Design the turning column between a 180 kg robot's base and its link arm. Datum: the vertical axis at the base's underside; x forward, y left, z up, in mm.

- Turning reducer: face down at z 262, pilot 450, twelve M16 on 488.
- Its motor: x -180, face z 385, pilot 180, four M12 on 215. Between them run gears 300 and 72 across, in oil.
- Cable tube: 112, on the axis, through the deck.
- Shoulder reducer: axis x 350, z 750; face y -10, looking right; pilot 390, sixteen M16 on 426. Its 190 mm square motor enters from the left.
- Counterbalance pin: x -430, z 590, face y -330; 50 across, 70 deep, five M10 on 88. It is pulled with 34 kN, 55 mm outside that face.
- Shoulder moment: 20 kN m.
- Also carries stop blocks, harness clamps, a harness post, the resolver box, a zeroing gauge and lifting eyes.
- 100 a year.

Two reducer seats, a gear room and an offset pull have to become one stiff body. Ductile iron, sand-cast over cores, gives closed sections without weld seams in the oil room. Weight does little harm this close to the turning axis.

The shoulder is a bell with walls of about 15 mm round the motor, open at the left. A hollow neck joins it to the round table, whose deck roofs the gear room.

Two cheeks, 32 and 36 mm thick, tie the counterbalance's tail to the table; the left one also runs to the bell. The pull acts 99 mm outside the right cheek and bends the tail there with 34 kN x 99 mm = 3.4 kN m, so a plinth on the table backs that cheek, and about 34 mm of iron surrounds the pin's bore.

Seats carry 4 mm of stock and are milled from three sides. Threads for three M20 eyebolts lie on bell, tail and table, spread round the centre of gravity. Their pads are drawn as cast, but an eyebolt's collar, 40 across, must bear flat all round, or a slanting pull bends its shank. Before the column is made, each pad needs a spot face 42 across and 1 mm deep, square to its thread.

CAD program (build123d, mm):

```python
"""Column."""

import functools
import math
from bisect import bisect
from collections import namedtuple
from itertools import accumulate
from build123d import *

WAYS = {"+X": (1, 0, 0), "-X": (-1, 0, 0), "+Y": (0, 1, 0), "-Y": (0, -1, 0), "+Z": (0, 0, 1), "-Z": (0, 0, -1)}
PITCH = {3: 0.5, 4: 0.7, 5: 0.8, 6: 1, 8: 1.25, 10: 1.5, 12: 1.75, 16: 2, 18: 1, 20: 2.5, 22: 1.5, 24: 3}
UP, DOWN = (Align.CENTER, Align.CENTER, Align.MIN), (Align.CENTER, Align.CENTER, Align.MAX)
LEAD_IN = 0.8
STOCK = 4
Holes = namedtuple("Holes", "name at points d depth kind through sink pitch", defaults=("drill", True, None, 0))
Pocket = namedtuple("Pocket", "name at circles height cored seat island", defaults=(0, False, 0))


def on(way, x=0, y=0, z=0, turn=0):
    """A frame at x, y, z whose Z points that way."""
    return Location(Plane((x, y, z), WAYS["+Z" if "X" in way else "+X"], WAYS[way])) * Rot(0, 0, turn)


def polar(radius, angle, x=0, y=0):
    return (x + radius * math.cos(math.radians(angle)), y + radius * math.sin(math.radians(angle)))


def ring(count, radius, start=None):
    return [polar(radius, (180 / count if start is None else start) + 360 * k / count) for k in range(count)]


def corners(x, y):
    return [(x, y), (-x, y), (-x, -y), (x, -y)]


def pair(x, y=0):
    return [(x, y), (-x, -y)]


def disc(radius):
    return [(0, 0, radius)]


def around(points, radius):
    return [(*p, radius) for p in points]


def tapped(name, at, points, d, depth, through=False, pitch=None):
    return Holes(name, at, points, d, depth, "tap", through, pitch=pitch or PITCH[d])


def clamping(at, points, depth):
    """Holes by which a large casting is screwed to the machine's table"""
    return Holes("clamping holes", at, points, 7, depth)


CENTRE = [(0, 0)]
GAUGE_PITCH = 1


def gauge_seat(at, near, far):
    return tapped("gauge", at * Pos(0, 0, far), CENTRE, 10, far - near, True, GAUGE_PITCH)


Stop = namedtuple("Stop", "at half off inner high reach buffer levels wide sunk screws pin", defaults=(0, "", (), 50, 26, [(25, 45), (25, -45)], 25))
Buffer = namedtuple("Buffer", "stud thread radius length shore")
BUFFERS = {"Base buffer": Buffer(12, 18, 50, 125, 90), "Shoulder buffer": Buffer(12, 18, 40, 100, 90), "Buffer": Buffer(10, 12, 31.5, 80, 95)}
BUFFER1, BUFFER2, BUFFER3 = BUFFERS.values()
FOOT_HORN_HALF = 25
STOP_THREAD = 36
STOP_PIN = 25


def stop_corners(stop, margin=0):
    slant = math.radians(stop.half)
    near, far = ((x, (x * math.sin(slant) - stop.off) / math.cos(slant) - margin) for x in (stop.inner + margin, stop.inner + stop.wide - margin))
    return [(near[0], -near[1]), (far[0], -far[1]), far, near]


def stop_seat(stop):
    """The holes in the casting that a stop block stands on."""
    at = stop.at * Pos(stop.inner, 0)
    return [tapped("stop screws", at, stop.screws, 20, STOP_THREAD + 4), Holes("stop pin", at, [(stop.pin, 0)], 20, STOP_PIN, "ream", False)]


SHOULDER_OUT = 350
SHOULDER_UP = 750
Reducer = namedtuple("Reducer", "rim flange spigot front nose pilot race carrier bore hollow case_screw case_holes out_screw out_holes ratio")
GEAR1 = Reducer(260, 60, 40, 50, 12, 225, 205, 180, 75, 60, 16, ring(12, 244), 16, ring(12, 140), 49)
GEAR2 = Reducer(230, 70, 8, 70, 10, 195, 180, 160, 30, 16, 16, ring(16, 213), 20, ring(12, 116), 231)
Motor = namedtuple("Motor", "side length plate pilot screw holes shaft reach key rotor")
LARGE = Motor(190, 250, 16, 90, 12, ring(4, 107.5), 16, 58, 10, 52)
CLAMP_HOLES = pair(0, 56)
DRAG_LUG = 30
GAUGE1 = Pos(*polar(365, 315), 267)
TABLE_RADIUS, TABLE_UNDER, TABLE_PARTING, TABLE_PAD, DECK, GEAR_ROOM = 495, 262, 280, 304, 385, 352
MODULE = 3
PINION_TEETH = 22
WHEEL_TEETH = 98
MOTOR1_OUT = MODULE * (PINION_TEETH + WHEEL_TEETH) / 2
TUBE_RADIUS = 56
BELL_FACE, BELL_RADIUS = -10, 246
BELL_ROWS = [(-14, 238, 0), (60, BELL_RADIUS, 2), (140, BELL_RADIUS, 7), (205, 236, 12), (243, 220, 14.5), (256, 202, 15)]  # y, radius, slant
BELL_ROOM = [(28, 220, 0), (70, 231, 2), (140, 231, 7), (200, 220, 12), (236, 190, 15)]
NECK_ROOM = [  # height, four corners
    (300, (282, -35), (300, -25), (295, 148), (228, 160)), (368, (264, -6), (298, 4), (295, 150), (216, 160)),
    (410, (200, 28), (308, 28), (308, 152), (196, 156)), (590, (238, 58), (432, 66), (432, 150), (238, 150)),
]
SEAT1, SEAT2 = on("-Z", z=TABLE_UNDER), on("-Y", SHOULDER_OUT, BELL_FACE, SHOULDER_UP)
MOTOR1 = Pos(-MOTOR1_OUT, 0, DECK)
TAIL, TAIL_FACE, PIN_RADIUS, PIN_DEPTH = (-430, 590), 330, 25, 70
TAIL_SEAT, PIN_HOLES = on("-Y", TAIL[0], -TAIL_FACE, TAIL[1]), [polar(44, 60 * k) for k in range(-2, 3)]
PLINTH, PLINTH_TOP = [(-290, -252, 28), (-20, -252, 28), (-20, -190, 28), (-240, -100, 28)], 366
PLINTH_POCKET, PLINTH_FLOOR = [(-270, -236, 12), (-140, -236, 12), (-245, -155, 12)], 314
STOP1 = Stop(SEAT1 * Rot(0, 0, 135), 20, DRAG_LUG, 266, 100)
STOP2_RISE, STOP2_PAD = 40, 56  # its pad: before the bell's face, and behind it
STOP2 = Stop(SEAT2 * Pos(0, 0, STOP2_RISE) * Rot(0, 0, 239), 33, FOOT_HORN_HALF + BUFFER2.length, 262, 200, 284, "Shoulder buffer", (78, 160), 100, 36, [(26, 0), (79, 46), (79, -46)], 63)
TRUNK_CLAMP = Pos(90, -390, TABLE_PAD) * Rot(0, 0, -90)
RING_CLAMPS = [Rot(0, 0, a) * Pos(422, 0, TABLE_PAD) * Rot(0, 0, 90) for a in (-35, 55, 100)]
BOARD_BOX_AT = Pos(-60, 400, 450)
BOARD_BOX_FEET = [(110, -70), (-110, -70)]
MAST = Pos(0, -62, DECK) * Rot(0, 0, 90)
MAST_HOLES = [(-50, y) for y in (20, -20)]
OIL_PLUG1 = Pos(-20, 150, DECK)
LIFTING_EYES = [Pos(SHOULDER_OUT, 125, SHOULDER_UP + BELL_RADIUS + 10), Pos(TAIL[0], 212, TAIL[1] + 86), Pos(-100, -455, 320)]
LIFTING_TAPS = [tapped("lifting eyes", at, CENTRE, 20, depth, through) for at, depth, through in zip(LIFTING_EYES, (27, 32, 32), (True, False, False))]
COLUMN_CUTS = [
    clamping(Pos(0, 0, 296), [*(polar(440, a) for a in (-15, -55, -95, -115, 70, 85, 125)), polar(320, 165), polar(320, 195)], 22),
    clamping(on("-Y", y=196), [(-290, 640), (-130, 685), (30, 730), (-200, 520), (-90, 500), (20, 500), (-50, 600)], 32),
    Pocket("axis 1 face", SEAT1, disc(280), STOCK, GEAR1.pilot - STOCK),
    Pocket("dog pad", STOP1.at, around(stop_corners(STOP1), 20), STOCK),
    Pocket("axis 1 pilot", SEAT1 * Pos(0, 0, -GEAR1.spigot - 1), disc(GEAR1.pilot), GEAR1.spigot + 1, GEAR1.pilot - STOCK, True),
    tapped("axis 1 screws", SEAT1, GEAR1.case_holes, GEAR1.case_screw, 31),
    Pocket("motor face", MOTOR1, around(corners(75, 75), 32), STOCK, 36),
    Pocket("motor pilot", MOTOR1 * Pos(0, 0, -5), disc(LARGE.pilot), 5, 36, True),
    tapped("motor screws", MOTOR1, LARGE.holes, LARGE.screw, 22),
    Pocket("tube face", Pos(0, 0, DECK), disc(63), STOCK, TUBE_RADIUS - STOCK),
    Pocket("tube seat", Pos(0, 0, GEAR_ROOM - 1), disc(TUBE_RADIUS), DECK - GEAR_ROOM + 1, TUBE_RADIUS - STOCK, True),
    Pocket("post pad", MAST * Pos(-35, 0), around(corners(16, 16), 32), STOCK),
    tapped("post screws", MAST, MAST_HOLES, 8, 17),
    Pocket("plug face", OIL_PLUG1, disc(26), STOCK),
    *LIFTING_TAPS,
    tapped("oil filler", OIL_PLUG1, CENTRE, 22, DECK - GEAR_ROOM, True),
    *[tapped("clamp screws", at, CLAMP_HOLES, 8, 16) for at in (TRUNK_CLAMP, *RING_CLAMPS)],
    tapped("box screws", BOARD_BOX_AT, BOARD_BOX_FEET, 8, 16),
    gauge_seat(GAUGE1, 9, TABLE_PAD - GAUGE1.position.Z),
    Pocket("axis 2 face", SEAT2, disc(246), STOCK, GEAR2.pilot - STOCK),
    Pocket("stop pad", STOP2.at, around(stop_corners(STOP2), 14), STOCK),
    Pocket("axis 2 pilot", SEAT2 * Pos(0, 0, -40), disc(GEAR2.pilot), 40, GEAR2.pilot - STOCK, True),
    tapped("axis 2 screws", SEAT2, GEAR2.case_holes, GEAR2.case_screw, 31),
    *stop_seat(STOP1),
    *stop_seat(STOP2),
    Pocket("tail face", TAIL_SEAT, disc(66), STOCK),
    Pocket("pin seat", TAIL_SEAT * Pos(0, 0, -PIN_DEPTH), disc(PIN_RADIUS), PIN_DEPTH, PIN_RADIUS - STOCK, True),
    tapped("pin screws", TAIL_SEAT, PIN_HOLES, 10, 26),
]


def tangents(circles):
    """For each circle of a band laid anticlockwise round them all: the angles at which the band meets and leaves it.
    One with a negative radius presses on the band from outside."""
    leave = [
        math.degrees(math.atan2(v - y, u - x) - math.acos((r - s) / math.hypot(u - x, v - y)))
        for (x, y, r), (u, v, s) in zip(circles, circles[1:] + circles[:1])
    ]
    return [(a, a + (b - a) % 360 - 360 * (r < 0)) for a, b, (*_, r) in zip(leave[-1:] + leave[:-1], leave, circles)]


def band(circles):
    """The sketch inside a band laid round circles (x, y, r)."""
    with BuildSketch() as sketch:
        if len(circles) == 1:
            with Locations(circles[0][:2]):
                Circle(circles[0][2])
        else:
            arcs = [[polar(r, t, x, y) for t in (a, (a + b) / 2, b)] for (x, y, r), (a, b) in zip(circles, tangents(circles))]
            with BuildLine():
                for arc, following in zip(arcs, arcs[1:] + arcs[:1]):
                    ThreePointArc(*arc)
                    Line(arc[2], following[0])
            make_face()
    return sketch.sketch


def outline(points):
    """The sketch of a polygon; a third number rounds that corner."""
    with BuildSketch() as sketch:
        with BuildLine():
            Polyline(*[p[:2] for p in points], close=True)
        make_face()
        for x, y, radius in (p for p in points if len(p) > 2):
            fillet(sketch.vertices().sort_by_distance((x, y, 0))[0], radius)
    return sketch.sketch


def raised(sketch, at, height, taper=0, mode=Mode.ADD):
    """Extrudes a sketch from the plane at."""
    return extrude(at * sketch, height, dir=Plane(at).z_dir, taper=taper, mode=mode)


def boss(circles, at, depth, draft=3, mode=Mode.ADD):
    """A pad whose top, without its machining stock, lies on the plane at, and which widens down into the casting."""
    grow = (depth + STOCK) * math.tan(math.radians(draft))
    loft([at * Pos(0, 0, STOCK) * band(circles), at * Pos(0, 0, -depth) * band([(x, y, r + grow) for x, y, r in circles])], ruled=True, mode=mode)


def turned(profile, at=Pos(), mode=Mode.ADD):
    """Revolves a profile (r, z) about the Z of at."""
    return revolve(at * Location(Plane.XZ) * outline(profile), Axis(at.position, Plane(at).z_dir), mode=mode)


def rod(radius, start, end, at=Pos(), points=CENTRE, mode=Mode.ADD):
    with Locations(*[at * Pos(x, y, start) for x, y in points]):
        Cylinder(radius, end - start, align=UP, mode=mode)


def bore(radius, start, end, at=Pos(), points=CENTRE):
    rod(radius, start, end, at, points, Mode.SUBTRACT)


def machine(cuts):
    """Takes pockets and holes out of the piece."""
    for cut in cuts:
        if isinstance(cut, Holes):
            if cut.kind == "tap" and not cut.through:
                bore((cut.d - cut.pitch) / 2, -cut.depth - 2 * cut.pitch, 0, cut.at, cut.points)
            bore(cut.d / 2, -cut.depth - 0.5 * cut.through, 0.5, cut.at, cut.points)
            if cut.sink and cut.sink[1]:
                bore(cut.sink[0] / 2, -cut.sink[1], 0.5, cut.at, cut.points)
            elif cut.sink:
                with Locations(*[cut.at * Pos(x, y) for x, y in cut.points]):
                    Cone(1, cut.sink[0] / 2, cut.sink[0] / 2 - 1, align=DOWN, mode=Mode.SUBTRACT)
        elif cut.island:
            turned([(cut.island, 0), (cut.circles[0][2], 0), (cut.circles[0][2], cut.height), (cut.island, cut.height)], cut.at, Mode.SUBTRACT)
        elif cut.seat:
            r, h = cut.circles[0][2], cut.height
            turned([(0, 0), (r, 0), (r, h - LEAD_IN), (r + LEAD_IN + 0.2, h + 0.2), (0, h + 0.2)], cut.at, Mode.SUBTRACT)
        else:
            raised(band(cut.circles), cut.at, cut.height + 0.2, mode=Mode.SUBTRACT)


def section(x, y0, y1, z0, z1, n, mid, spans):
    """The outline across X at x: y0 to y1 wide at height mid, z0 to z1 high, with draft from mid. n: 2 an ellipse, 6 nearly square."""
    y, half, edges = (y0 + y1) / 2, (y1 - y0) / 2, []
    for high in (z1 - mid, z0 - mid):
        lean = math.tan(math.radians(1.5)) * abs(high)
        turns = [k * math.pi / 400 for k in range(401)]
        rise = [abs(math.sin(t)) ** (2 / n) if 0 < k < 400 else 0 for k, t in enumerate(turns)]
        fine = [Vector(x, y + (half - lean * r) * math.copysign(abs(math.cos(t)) ** (2 / n), math.cos(t)), mid + high * r) for t, r in zip(turns, rise)]
        run = [0, *accumulate((b - a).length for a, b in zip(fine, fine[1:]))]
        spots = [(bisect(run, s := run[-1] * k / spans) - 1, s) for k in range(1, spans)]
        points = [fine[0], *(fine[i] + (fine[i + 1] - fine[i]) * ((s - run[i]) / (run[i + 1] - run[i])) for i, s in spots), fine[-1]]
        ways = [Vector(0, -lean, way * high).normalized() * (run[-1] / spans) for way in (1, -1)]
        edges.append(Edge.make_spline(points, ways, parameters=list(range(spans + 1)), scale=False))
    return Wire(edges)


def even(rows, count):
    """Rows at even steps, on curves that pass through the given ones and never overshoot them."""
    steps = [math.hypot(b[0] - a[0], max(abs(v - u) for u, v in zip(a[1:5], b[1:5]))) for a, b in zip(rows, rows[1:])]
    rates = [[(v - u) / h for u, v in zip(a, b)] for a, b, h in zip(rows, rows[1:], steps)]
    slopes = [rates[0], *([2 * p * q / (p + q) if p * q > 0 else 0 for p, q in zip(a, b)] for a, b in zip(rates, rates[1:])), rates[-1]]
    for i in range(count):
        s, k = i * sum(steps) / (count - 1), 0
        while k < len(steps) - 1 and s > steps[k]:
            s, k = s - steps[k], k + 1
        t, h = s / steps[k], steps[k]
        yield [
            (1 + 2 * t) * (1 - t) ** 2 * a + t * (1 - t) ** 2 * h * p + t * t * (3 - 2 * t) * b + t * t * (t - 1) * h * q
            for a, b, p, q in zip(rows[k], rows[k + 1], slopes[k], slopes[k + 1])
        ]


def flowing(rows, at=Plane.XY, count=16, spans=12):
    """A smooth solid along X through rows (x, y0, y1, z0, z1, n, mid)."""
    return Solid.make_loft([at * section(*row, spans) for row in even(rows, count)])


def bell(rows):
    """A loft through circles about axis 2 that lean more and more toward the mouth."""
    return Solid.make_loft([Pos(SHOULDER_OUT, y, SHOULDER_UP) * Rot(0, 0, -slant) * on("+Y", turn=150) * Wire.make_circle(r) for y, r, slant in rows])


def cheek(circles, start, end, edge):
    with BuildPart() as wall:
        raised(band(circles), on("-Y", y=end), end - start)
        fillet(wall.faces().filter_by(Axis.Y).edges(), edge)
    return wall.part


@functools.cache
def column_skin():
    neck = [(284, 120, 350, -90, 194), (380, 140, 348, -40, 204), (470, 165, 408, 0, 202), (600, 185, 512, 8, 190)]  # z, rear, front, right, left
    with BuildPart() as skin:
        turned([
            (0, TABLE_UNDER - STOCK), (268, TABLE_UNDER - STOCK), (272, TABLE_PARTING, 6), (TABLE_RADIUS - 18, 274, 5), (TABLE_RADIUS - 16, 260),
            (TABLE_RADIUS - 0.6, 260), (TABLE_RADIUS, TABLE_PARTING), (TABLE_RADIUS - 0.3, 287, 6), (266, 296, 14), (246, DECK - 8, 24), (0, DECK - 6),
        ], Rot(0, 0, 20))
        add(flowing([(*row, 3.5, (row[3] + row[4]) / 2) for row in neck], Plane((0, 0, 0), (0, 0, 1), (0, 1, 0)), 8))
        add(bell(BELL_ROWS))
        add(cheek([(220, 770, 95), (*TAIL, 72), (-150, 322, 36), (100, 322, 36)], 196, 228, 10))
        add(cheek([(-20, 350, 36), (*TAIL, 72), (-290, 312, 30), (-14, 312, 30)], -286, -250, 10))
        raised(band(PLINTH), Pos(0, 0, TABLE_PARTING + 5), PLINTH_TOP - TABLE_PARTING - 5, 2)
        raised(band(PLINTH_POCKET), Pos(0, 0, PLINTH_FLOOR), DECK - PLINTH_FLOOR, mode=Mode.SUBTRACT)
        turned([(0, -285), (52, -285, 14), (56, -200, 30), (44, -170, 30), (44, 220, 30), (61, 255, 30), (59, TAIL_FACE + STOCK), (0, TAIL_FACE + STOCK)], on("-Y", TAIL[0], 0, TAIL[1]))
        raised(band(around([(190, -100), *stop_corners(STOP2, 6)[1:3], (190, 100)], 10)), STOP2.at * Pos(0, 0, -STOP2_RISE - STOP2_PAD), STOP2_PAD + STOCK)
        boss(around(stop_corners(STOP2, 9), 9), STOP2.at, STOP2_RISE, 2)
        boss(around([(240, -60), *stop_corners(STOP1, 6)[1:3], (240, 60)], 10), STOP1.at, 22)
        boss(disc(14), Pos(GAUGE1.position.X, GAUGE1.position.Y, TABLE_PAD - STOCK), 14)
        boss(around(corners(34, 44), 14), Pos(SHOULDER_OUT, 95, SHOULDER_UP + BELL_RADIUS + 6), 22, 25)
        boss(around(corners(76, 76), 22), MOTOR1, 60)
        boss(disc(62), Pos(0, 0, DECK), 10)
        boss(disc(20), OIL_PLUG1, 12)
        for at in LIFTING_EYES[1:]:
            boss(disc(22), at * Pos(0, 0, -STOCK), 38)
        boss(around(corners(28, 28), 10), MAST * Pos(-35, 0), 12)
        for at in (TRUNK_CLAMP, *RING_CLAMPS):
            boss(around(corners(10, 56), 11), at * Pos(0, 0, -STOCK), 18)
        for x, y in BOARD_BOX_FEET:
            boss(disc(16), BOARD_BOX_AT * Pos(x, y, -STOCK), 160, 2)
        raised(band(around(corners(14, 6), 4)), Pos(0, TABLE_RADIUS - 10.2, TABLE_PARTING), BOARD_BOX_AT.position.Z - TABLE_PARTING)
    return skin.part


@functools.cache
def column_rooms():
    """The gear room under the deck; the bell with its neck and cable window; the bore through the tail."""
    with BuildPart() as gears:
        rod(GEAR1.pilot - STOCK, TABLE_UNDER - STOCK, GEAR_ROOM)
        turned([(0, TABLE_PAD), (214, TABLE_PAD, 6), (214, GEAR_ROOM, 6), (0, GEAR_ROOM)], Pos(-25, 0))
        rod(TUBE_RADIUS - STOCK, GEAR_ROOM, DECK + STOCK)
        rod(39, GEAR_ROOM - DECK, STOCK, MOTOR1)
    y, radius, slant = BELL_ROOM[-1]
    with BuildPart() as shoulder:
        add(bell(BELL_ROOM))
        rod(radius - 2, -10, 30, Pos(SHOULDER_OUT, y, SHOULDER_UP) * Rot(0, 0, -slant) * on("+Y"))
        rod(GEAR2.pilot - STOCK, -50, STOCK, SEAT2)
        loft([Pos(0, 0, z) * band(around(points, 22)) for z, *points in NECK_ROOM], ruled=True)
        rod(46, 200, 270, on("-X", SHOULDER_OUT, 85, SHOULDER_UP))
    with BuildPart() as tail:
        rod(PIN_RADIUS - STOCK, -285, TAIL_FACE + STOCK, on("-Y", TAIL[0], 0, TAIL[1], 50))
    return [gears.part, shoulder.part, tail.part]


skin = column_skin()
room = column_rooms()
cuts = COLUMN_CUTS

with BuildPart() as piece:
    add(skin)
    if room:
        add(room, mode=Mode.SUBTRACT)
    machine(cuts)

result = piece.part
```
